Twenty-four wire ends, 0.75 mm thick, must find their holes in a connection board in one push, and the board needs a firm, insulated seat over the windings.

Datum: the tops of the twelve coil posts, z = 0, with the board on the -z side. With a tooth along x, its wires stand at (22.8, -3.1) and (24.5, 5.6) from the shaft's axis, up to 1 mm off; this repeats every 30°. They end at z = -5.6 and should come 1 mm through the board, which is 1.6 mm thick. The board has three 1.6 mm holes 24 mm out, at 2.6, 212.6 and 302.6°. On the side of the posts, three soldered phase pins stand 1 mm out of it, also 24 mm from the axis, at 92.6, 122.6 and 152.6°.

Three posts, at 0, 90 and 180°, carry tabs 0.9 thick, 2.4 wide and 1 high, centred 28.85 mm out. A 40 mm rotor passes through the middle; the bore round the part is 59 mm wide down to z = -1.2, and narrows to 58 mm at z = -3. It sees solder heat, then class F. 20,000 a year.

Each wire gets a funnel. Its mouth is 2.8 mm, so a wire that stands 1 mm off still enters; it narrows to 1.3 mm within 0.9 mm and to 1 mm at the exit, in line with the board's hole.

The wires' length fixes the board's height: 5.6 - 1 - 1.6 = 3 mm. A solid ring that thick would strike the phase pins, so the plate is 1.2 mm, an insulating layer over the end turns that stays 0.8 mm clear of the pins, and bosses 3 mm wide round the funnels rise to 3 mm and carry the board.

Three 1.5 mm pegs locate the board. Notches with 0.1 mm of play on each side of the tabs fix the ring's angle. Both sets are unevenly spaced, so nothing goes on wrongly turned.

The ring is 41.2 mm inside and 58.4 mm outside. I mould it in PPS-GF40, which bears soldering and 155 °C. All funnels and bosses lie along the draw, so the mould needs no slides.

The model, in FreeCAD:

```python
"""Guide ring. Lies on the rear end cap's posts, leads the 24 wire ends into the board, and carries that on its bosses, where three pegs locate it."""

import math
import FreeCAD as App
import Part
from FreeCAD import Vector

TEETH = 12
TOOTH_ANGLE = 360 / TEETH
TOOTH_W = 5
PEG_ANGLES = (0, 90, 180)           # unevenly spaced: end caps and guide ring go on one way only
LINER_T = 0.2
CAP_D = (41.2, 61)                  # bore and outside of the end cap; the bore passes the rotor
CAP_OUTER = (28.25, 9)              # the post on each tooth: radius of its inner face, and height over the stack
CAP_WALL = 1.2
CAP_TAB = (0.9, 2.4, 1)             # on three posts, for the guide ring: thickness, width, height
WIRE_PITCH = 0.83                   # over the enamel
LAYERS = [range(0, 7), range(6, 0, -1), range(1, 7), range(6, 1, -1)]   # 24 turns, by their places along the tooth
FIRST_TURN_X = 22.8
GUIDE_D = (CAP_D[0], 58.4)
GUIDE_T = 1.2                       # insulation between end turns and solder joints
GUIDE_H = 3                         # over the bosses that carry the board
GUIDE_BOSS_D = 3
GUIDE_PLAY = 0.2                    # of its notches on the end cap's tabs
FUNNEL = (2.8, 1.3, 0.9)            # mouth, throat, depth: it finds a wire end that stands 1 off
BOARD_T = 1.6
BOARD_PEG = (1.5, 1.6)              # peg, hole
BOARD_PEG_TEETH = (0, 7, 10)        # unevenly spaced: the board goes on one way only
TAIL_HOLE = 1
PIN_AT = (24, 2.6)                  # radius, and degrees from a tooth's middle: half way between its wire ends
Z_AXIS = Vector(0, 0, 1)


def polar(radius, degrees):
    return Vector(radius * math.cos(math.radians(degrees)), radius * math.sin(math.radians(degrees)), 0)


def bored(*points):
    """The room that a half section of (radius, z) points sweeps about Z."""
    corners = [Vector(radius, 0, z) for radius, z in points]
    section = Part.Face(Part.makePolygon(corners + corners[:1]))
    return section.revolve(Vector(0, 0, 0), Z_AXIS, 360)


def coil_turns():
    """Each turn's place along the tooth, its distance from the tooth's middle and its layer."""
    return [(FIRST_TURN_X + WIRE_PITCH * place, TOOTH_W / 2 + LINER_T + WIRE_PITCH * (layer + 0.5), layer) for layer, places in enumerate(LAYERS) for place in places]


def on_tooth(point, tooth):
    """A point of the first tooth, carried round to another."""
    return App.Rotation(Z_AXIS, tooth * TOOTH_ANGLE).multVec(Vector(point[0], point[1], 0))


def coil_ends(tooth):
    """Where a coil's start and finish pass through the board."""
    turns = coil_turns()
    return [on_tooth((turns[0][0], -turns[0][1]), tooth), on_tooth(turns[-1], tooth)]


def pin_places(teeth):
    """The places on the board between a coil's two ends: for the phase pins, and for the pegs."""
    return [polar(PIN_AT[0], tooth * TOOTH_ANGLE + PIN_AT[1]) for tooth in teeth]


def slot_wire(start, finish, radius, z):
    """The outline of a slot at height z, with its round ends centred on start and finish."""
    a = Vector(start.x, start.y, z)
    b = Vector(finish.x, finish.y, z)
    along = (b - a).normalize() * radius
    side = Vector(-along.y, along.x, 0)
    return Part.Wire([
        Part.LineSegment(a - side, b - side).toShape(),
        Part.Arc(b - side, b + along, b + side).toShape(),
        Part.LineSegment(b + side, a + side).toShape(),
        Part.Arc(a + side, a - along, a - side).toShape(),
    ])


def guide_funnels():
    mouth, throat, depth = FUNNEL
    funnel = bored((0, 0), (mouth / 2, 0), (throat / 2, -depth), (TAIL_HOLE / 2, -GUIDE_H), (0, -GUIDE_H))
    return [funnel.translated(end) for tooth in range(TEETH) for end in coil_ends(tooth)]


def guide_notches():
    thickness = CAP_TAB[0] + 2 * GUIDE_PLAY
    width = CAP_TAB[1] + GUIDE_PLAY
    corner = Vector(CAP_OUTER[0] + CAP_WALL / 2 - thickness / 2, -width / 2, -GUIDE_T)
    notch = Part.makeBox(thickness, width, GUIDE_T, corner)
    notch = notch.makeFillet(GUIDE_PLAY, [e for e in notch.Edges if e.BoundBox.ZLength > GUIDE_T / 2])
    return [notch.rotated(Vector(0, 0, 0), Z_AXIS, angle) for angle in PEG_ANGLES]


def guide_body():
    base = Vector(0, 0, -GUIDE_T)
    plate = Part.makeCylinder(GUIDE_D[1] / 2, GUIDE_T, base)
    plate = plate.cut(Part.makeCylinder(GUIDE_D[0] / 2, GUIDE_T, base))
    for notch in guide_notches():
        plate = plate.cut(notch)

    # bosses, with 2 degrees of draft
    boss_h = GUIDE_H - GUIDE_T
    boss_r = GUIDE_BOSS_D / 2
    boss_end_r = boss_r - boss_h * math.tan(math.radians(2))
    bosses = []
    for tooth in range(TEETH):
        start, finish = coil_ends(tooth)[1], coil_ends(tooth + 1)[0]
        outlines = [slot_wire(start, finish, boss_end_r, -GUIDE_H), slot_wire(start, finish, boss_r, -GUIDE_T)]
        bosses.append(Part.makeLoft(outlines, True, True))

    peg_h = BOARD_T + 0.8
    peg = Part.makeCylinder(BOARD_PEG[0] / 2, peg_h, Vector(0, 0, -GUIDE_H - peg_h))
    peg = peg.makeChamfer(0.3, [e for e in peg.Edges if e.BoundBox.ZMax < -GUIDE_H - peg_h / 2])
    peg_boss = Part.makeCone(boss_end_r, boss_r, boss_h, Vector(0, 0, -GUIDE_H))
    for place in pin_places(BOARD_PEG_TEETH):
        bosses += [peg_boss.translated(place), peg.translated(place)]
    return plate.multiFuse(bosses).removeSplitter()


ring = guide_body().cut(guide_funnels())

result = ring
Part.show(result)
```
